Two small axes in a tabletop rover, one across and one up and down, are each driven by a gearmotor on an aluminium rack. The same gear must serve both.

- Motor shaft: 3 mm with a flat at 2.5, ending 10 mm from the motor's mounting face.
- Two screw heads beside the shaft stand up to 2.8 mm from that face. They are 3.2 mm across, with centres 4.5 mm from the shaft's axis.
- Racks: module 0.8, 20° pressure angle, pitch line 5.7 mm from the shaft's axis. Measured from the motor face, one rack lies at 8.5 to 12.5 mm and the other at 8.0 to 11.5 mm.
- Force at the teeth: 8 N at most. Speed: under 50 mm/s.
- It must come off for service with a hexagon key.
- Dry, without regular greasing.
- Twenty a year.

With the pitch line 5.7 mm away, 14 teeth of module 0.8 fit: a pitch radius of 5.6 mm, with 0.1 mm left so that the mesh never binds.

I take brass C360. It turns and hobs easily and runs dry on aluminium at this speed. The teeth are 3.5 mm wide and lie 8.0 to 11.5 mm from the motor, so they cover one rack fully and the other over 3 mm. At 8 N the tooth root sees 8 / (3 × 0.8 × 0.28) = 12 MPa.

The hub points toward the motor. It starts 3.4 mm from the face, 0.6 mm clear of the screw heads, and fills the space up to the teeth. Its 8 mm diameter is below the teeth's 9.2 mm root, so the hob runs out over it freely. The wall is 2.5 mm, enough for an M2.5 set screw on the shaft's flat that ends about flush.

The model, in CadQuery:

```python
"""Gantry pinion. Its hub stands toward the motor.

z = 0 is the teeth's far face, 11.5 mm from the motor's mounting face, and z runs back toward the motor.
"""

import math
import cadquery as cq

SET_SCREW = 2.5
MODULE = 0.8
BACKLASH = 0.1
N20_SHAFT = 3
PINION_TEETH = 14
PINION_T = 3.5
PINION_HUB_D = 8
PINION_HUB_L = 4.6


def half_tooth(r, pitch_r, module):
    """Half the angle that an involute tooth of 20 degrees fills at radius r."""
    involute = lambda a: math.tan(a) - a
    base = pitch_r * math.cos(math.radians(20))
    return (math.pi * module - 2 * BACKLASH) / 4 / pitch_r + involute(math.radians(20)) - involute(math.acos(min(1, base / r)))


def spur(teeth):
    """A spur gear's outline with a tooth on +x."""
    pitch_r = MODULE * teeth / 2
    root, tip = pitch_r - 1.25 * MODULE, pitch_r + MODULE
    foot = max(root + 0.1, pitch_r * math.cos(math.radians(20)))

    def spot(k, r, hand):
        angle = 2 * math.pi * k / teeth + hand * half_tooth(max(r, foot), pitch_r, MODULE)
        return r * math.cos(angle), r * math.sin(angle)

    outline = cq.Workplane("XY").moveTo(*spot(0, root, -1))
    for k in range(teeth):
        outline = (
            outline.lineTo(*spot(k, foot, -1))
            .threePointArc(spot(k, pitch_r, -1), spot(k, tip, -1))
            .threePointArc(spot(k, tip, 0), spot(k, tip, 1))
            .threePointArc(spot(k, pitch_r, 1), spot(k, foot, 1))
            .lineTo(*spot(k, root, 1))
            .threePointArc(spot(k + 0.5, root, 0), spot(k + 1, root, -1))
        )
    return outline.close()


set_screw = (
    cq.Workplane("YZ", origin=(0, 0, PINION_T + PINION_HUB_L / 2))
    .circle(SET_SCREW / 2)
    .extrude(PINION_HUB_D)
)

pinion = (
    spur(PINION_TEETH)
    .extrude(PINION_T)
    .faces(">Z")
    .workplane(origin=(0, 0, 0))
    .circle(PINION_HUB_D / 2)
    .extrude(PINION_HUB_L)
    .faces(">Z")
    .workplane(origin=(0, 0, 0))
    .hole(N20_SHAFT)
    .cut(set_screw)
)

result = pinion
```
